A dry vacuum pump needs a housing for its exhaust check valve, 1,000 a year, fixed to a flat pad that has a 14 mm gas bore, two M4 threads 11 mm deep at (11.5, 11.5) and (-11.5, -11.5) mm from the bore's axis, and a 17 × 2.5 mm O-ring. From this part's outer face inward, a stub screws in with a nose 12 mm long, threaded M20 × 1.5, its 24 mm hexagon lands on that face over a 20 × 1.5 mm O-ring, and a poppet with a 14 mm rubber washer must find its flat seat at 23 mm, round a 12 mm port, and lift 3 mm from it. Damp gas arrives at up to 0.8 bar above the room, and neighbouring parts leave 17 mm on each side of the axis.

The valve seat, the stub's thread and two seals must line up, so all are cut in one block of 6061-T6, milled and then anodised against the damp gas.

The block is 27 mm thick: 23 mm down to the seat and a 4 mm floor. The pad's O-ring groove takes 1.9 mm of that floor and leaves 2.1 mm at its thinnest. The washer overlaps the 12 mm port by 1 mm all round.

An 18.5 mm bore surrounds the poppet. It leaves 115 mm² round the 14 mm washer, against 113 mm² in the port, so the gas isn't throttled there. It is also the tapping size for M20 × 1.5. The thread runs 15 mm deep, 3 mm beyond the stub's nose.

Two diagonal screws are enough: 0.08 MPa on the 22.9 mm groove pushes with 33 N. Their heads sit in 4.5 mm counterbores, because the stub's hexagon sweeps over them as it is tightened.

CAD program (OpenSCAD, mm):

```openscad
// Exhaust block. z = 0 is the face on the pad; the outer face is at z = 27.

$fn = 96;

CLEAR_4 = 4.5;
COUNTERBORE_4 = 7.5;
CORD = 2.5;
GROOVE_WIDTH = 3.4;
GROOVE_DEPTH = 1.9;
EXHAUST_RING = 17;
PORT_D = 12;
EXHAUST_SIDE = 32;
EXHAUST_BLOCK_T = 27;
VALVE_THREAD = 20;
VALVE_THREAD_L = 12;
VALVE_SEAT = 4;
VALVE_BORE = 18.5;
VALVE_THREAD_END = EXHAUST_BLOCK_T - VALVE_THREAD_L - 3;
STUB_SEAL_D = 23.6;
STUB_SEAL_Z = EXHAUST_BLOCK_T - 1.15;
EXHAUST_SCREW_SEAT = EXHAUST_BLOCK_T - 4.5;
EXHAUST_SCREWS = [[11.5, 11.5], [-11.5, -11.5]];

eps = 0.01;

module rounded(width, height, r) {
    offset(r = r)
        square([width - 2 * r, height - 2 * r], center = true);
}

module hole(d, z0, z1, places = [[0, 0]]) {
    for (p = places)
        translate([p[0], p[1], z0])
            cylinder(d = d, h = z1 - z0);
}

module sleeve(bore, outside, z0, z1) {
    translate([0, 0, z0])
        linear_extrude(z1 - z0)
            difference() {
                circle(d = outside);
                circle(d = bore);
            }
}

// A face seal groove, open at the bottom
module ring_groove(ring) {
    sleeve(ring + CORD - GROOVE_WIDTH, ring + CORD + GROOVE_WIDTH, -eps, GROOVE_DEPTH);
}

module block() {
    top = EXHAUST_BLOCK_T + eps;

    difference() {
        linear_extrude(EXHAUST_BLOCK_T)
            rounded(EXHAUST_SIDE, EXHAUST_SIDE, 1);

        hole(PORT_D, -eps, top);
        hole(VALVE_BORE, VALVE_SEAT, top);
        hole(VALVE_THREAD, VALVE_THREAD_END, top);
        hole(STUB_SEAL_D, STUB_SEAL_Z, top);

        hole(CLEAR_4, -eps, top, EXHAUST_SCREWS);
        hole(COUNTERBORE_4, EXHAUST_SCREW_SEAT, top, EXHAUST_SCREWS);

        ring_groove(EXHAUST_RING);
    }
}

block();
```
